A magnet rotor needs a disc at each end, on which it is balanced by adding putty.

- Shaft: ground seat of 45.00 mm.
- Rotor core: 60 mm long, with magnets right up to both end faces and a thin glass-fibre banding, 102.8 mm outside.
- Stator: the finished rotor is slid through its 104 mm bore, pulled sideways by the magnets. The banding must not rub.
- Room along the shaft: the seat is 74 mm long, for the core and both discs.
- Speed up to 6,000 rpm, at about 100 °C.
- 6,000 a year.

The disc lies against the magnets' ends. Ordinary steel would lead flux from pole to pole there, away from the stator, so I take stainless steel 304.

At 103.2 mm it stands 0.2 mm proud of the banding all round and still clears the stator's bore by 0.4 mm. If the rotor touches on its way in, the steel rubs and the glass fibre does not.

Twelve 6 mm holes on an 82 mm circle take the putty. They lie well outside the shaft, where a little mass corrects most, and 7.6 mm of metal remain beyond them. The disc is 6 mm thick, which gives the putty depth and the bond length.

The outline and holes are cut by laser from plate, the outline at 105 mm. Bore and rim need more accuracy than that. The bore is turned to 45.04 mm, which leaves a thin film for the adhesive, with a 0.5 mm chamfer at one end to start it on the shaft. The rim is then turned to 103.2 mm on a mandrel in that bore: a laser's edge can be 0.1 to 0.2 mm out of place, which could use up the 0.2 mm that guards the banding.

The part in CadQuery (millimetres):

```python
"""Balancing disc. Its holes take the balancing putty."""

import cadquery as cq

CORE_BORE = 45
CORE_PLAY = 0.04
DISC_D, DISC_T, DISC_HOLES, DISC_HOLE_D, DISC_HOLE_R = 103.2, 6, 12, 6, 41  # larger than the banding, which it shields on the way through the stator

DISC_BORE_CONTOUR = [((CORE_BORE + CORE_PLAY) / 2 + 0.5, 0), ((CORE_BORE + CORE_PLAY) / 2, 0.5), ((CORE_BORE + CORE_PLAY) / 2, DISC_T)]

result = (
    cq.Workplane("XZ")
    .polyline([*DISC_BORE_CONTOUR, (DISC_D / 2, DISC_T), (DISC_D / 2, 0)])
    .close()
    .revolve(360, (0, 0, 0), (0, 1, 0))
    .cut(
        cq.Workplane("XY")
        .polarArray(DISC_HOLE_R, 0, 360, DISC_HOLES)
        .circle(DISC_HOLE_D / 2)
        .extrude(DISC_T)
    )
)
```
